Please cool the 12 V regulator of a tuner. It gives off 1.4 W in a closed case where the air may reach 50 °C, and its chip must stay under 125 °C. There's no fan. Allow 10 K between chip and cooling surface.

The regulator is a TO-220, standing upright on the circuit board. Its metal back is the datum plane, 10 mm wide, with a hole for an M3 screw 17 mm above the board. It comes with an M3 × 6 screw, and its tab is 1.3 mm thick. The 1.6 mm board has two 3.4 mm holes, 9 mm left and right of the regulator's middle and 3 mm behind the datum plane, open to M3 × 6 screws from below. The regulator's leads mustn't carry the cooler's weight.

The cover is 54 mm above the board, and the back panel 45 mm behind the datum. We need 30,000 a year.

By itself a flat plate 32 × 30 × 6 mm has 0.0023 m² of surface round its 76 mm outline. At 8 W/m²K it would rise 1.4 / (0.0023 · 8) = 76 K and put the chip at 136 °C, so it needs fins.

An aluminium extrusion (6063-T6), sawn to 30 mm, gives them at no extra work. Six fins, 2 mm thick and 12 mm deep, stand on the 6 mm base at a pitch of 6 mm. The section's outline is about 220 mm, so the surface is 0.0066 m² and the rise 1.4 / (0.0066 · 8) = 27 K. The chip stays near 87 °C, with room for slower air in the 4 mm gaps. The fins stand upright, so warm air can rise between them.

The 6 mm base has room for threads. One M3 hole goes through it at 17 mm, between the two middle fins. Two more, drilled 8 mm deep and threaded for 6 mm, take the screws through the board, which then carries the weight.

The model, in FreeCAD:

```python
"""Heat sink."""

import FreeCAD as App
import Part
from FreeCAD import Vector

M3 = 3
M3_DRILL = 2.5
REGULATOR_HOLE = 17
SINK_BASE, SINK_H, FINS, FIN_T, FIN_H, FIN_PITCH = 6, 30, 6, 2, 12, 6
SINK_FEET, SINK_THREAD, SINK_BORE = [(x, SINK_BASE / 2) for x in (-9, 9)], 6, 8  # screws through the board

width = (FINS - 1) * FIN_PITCH + FIN_T
fins = [
    Part.makeBox(FIN_T, SINK_BASE + FIN_H, SINK_H, Vector(-width / 2 + i * FIN_PITCH, 0, 0))
    for i in range(FINS)
]
sink = Part.makeBox(width, SINK_BASE, SINK_H, Vector(-width / 2, 0, 0))
sink = sink.multiFuse(fins).removeSplitter()
sink = sink.makeFillet(0.6, [e for e in sink.Edges if e.BoundBox.ZLength > SINK_H / 2])

regulator_hole = Part.makeCylinder(M3 / 2, SINK_BASE, Vector(0, 0, REGULATOR_HOLE), Vector(0, 1, 0))
threads = [Part.makeCylinder(M3 / 2, SINK_THREAD, Vector(x, y, 0)) for x, y in SINK_FEET]
bores = [Part.makeCylinder(M3_DRILL / 2, SINK_BORE, Vector(x, y, 0)) for x, y in SINK_FEET]

result = sink.cut(regulator_hole)
for hole in threads + bores:
    result = result.cut(hole)

Part.show(result)
```
